In the middle of a gripper's 12 mm bore, an idler gear makes two opposed pistons move equally, 2.5 mm each way. Its fixed steel shaft, 2.985 mm in diameter, crosses the bore's axis at right angles; the pistons' stainless racks, module 0.4, 20 degrees and 7 mm wide, have their reference lines 3.32 mm above and below the shaft's axis, and are one and the same piece turned over. Each rack may push with 111 N, both to the same side of the shaft; play at the teeth should be about 0.03 mm, the gear must centre itself between the bore's walls, and one is needed for each of 1,200 grippers a year.

Because the racks are one piece turned over, the gear must look the same after half a turn, so its tooth count is even. Sixteen teeth of module 0.4 with a profile shift of 0.3 put the rack lines at 3.32 mm. The shift also avoids undercut, which begins below 17 teeth on an unshifted gear.

Phosphor bronze runs well on the steel shaft and against stainless racks. The blank is turned and bored in one chucking, then hobbed. At 111 N a tooth bends at about 111 / (7 x 0.4 x 0.3) = 130 MPa.

The toothed rim is 7.5 mm wide, a little over the racks' 7 mm. Hubs 4.8 mm in diameter carry on to a length of 10.8 mm. At that diameter the round bore is 11.0 mm wide, so the hubs centre the gear with 0.1 mm at each end. They also lengthen the bearing: 222 N on 3 x 10.8 mm is 7 MPa.

The model, in CadQuery:

```python
"""Pinion."""

from math import acos, cos, pi, radians, sin, tan
import cadquery as cq

LEAD_IN = 0.3
MODULE, TEETH, SHIFT, PRESSURE_ANGLE, BACKLASH = 0.4, 16, 0.3, 20, 0.03
PITCH_R = MODULE * TEETH / 2
RACK_LINE = PITCH_R + SHIFT * MODULE
PINION_TIP_R, PINION_ROOT_R = RACK_LINE + MODULE, RACK_LINE - 1.25 * MODULE
PINION_W, PINION_BORE, HUB_D, HUB_L = 7.5, 3, 4.8, 10.8


def tooth_half_angle(r):
    """Half the angle that an involute tooth of the pinion takes up at radius r."""
    alpha = radians(PRESSURE_ANGLE)
    here = acos(min(PITCH_R * cos(alpha) / r, 1))
    thickness = MODULE * (pi / 2 + 2 * SHIFT * tan(alpha)) - BACKLASH
    return thickness / (2 * PITCH_R) + tan(alpha) - alpha - (tan(here) - here)


def polar(r, angle):
    return r * cos(angle), r * sin(angle)


base_r, step = PITCH_R * cos(radians(PRESSURE_ANGLE)), 2 * pi / TEETH
radii = [base_r + (PINION_TIP_R - base_r) * k / 5 for k in range(6)]

profile = cq.Workplane("XY").moveTo(*polar(PINION_ROOT_R, -tooth_half_angle(base_r)))
for at in (k * step for k in range(TEETH)):
    rise, fall = ([polar(r, at + s * tooth_half_angle(r)) for r in radii] for s in (-1, 1))
    profile = (
        profile.lineTo(*rise[0])
        .spline(rise[1:], includeCurrent=True)
        .threePointArc(polar(PINION_TIP_R, at), fall[-1])
        .spline(fall[-2::-1], includeCurrent=True)
        .lineTo(*polar(PINION_ROOT_R, at + tooth_half_angle(base_r)))
        .threePointArc(
            polar(PINION_ROOT_R, at + step / 2),
            polar(PINION_ROOT_R, at + step - tooth_half_angle(base_r)),
        )
    )

pinion = (
    profile.close()
    .extrude(PINION_W / 2)
    .mirror("XY", union=True)
    # The hubs keep it centred between the walls of the bore
    .union(cq.Workplane("XY").cylinder(HUB_L, HUB_D / 2))
    .faces(">Z")
    .workplane()
    .hole(PINION_BORE)
    .faces("<Z or >Z")
    .edges(cq.selectors.RadiusNthSelector(0))
    .chamfer(LEAD_IN)
)

result = pinion
```
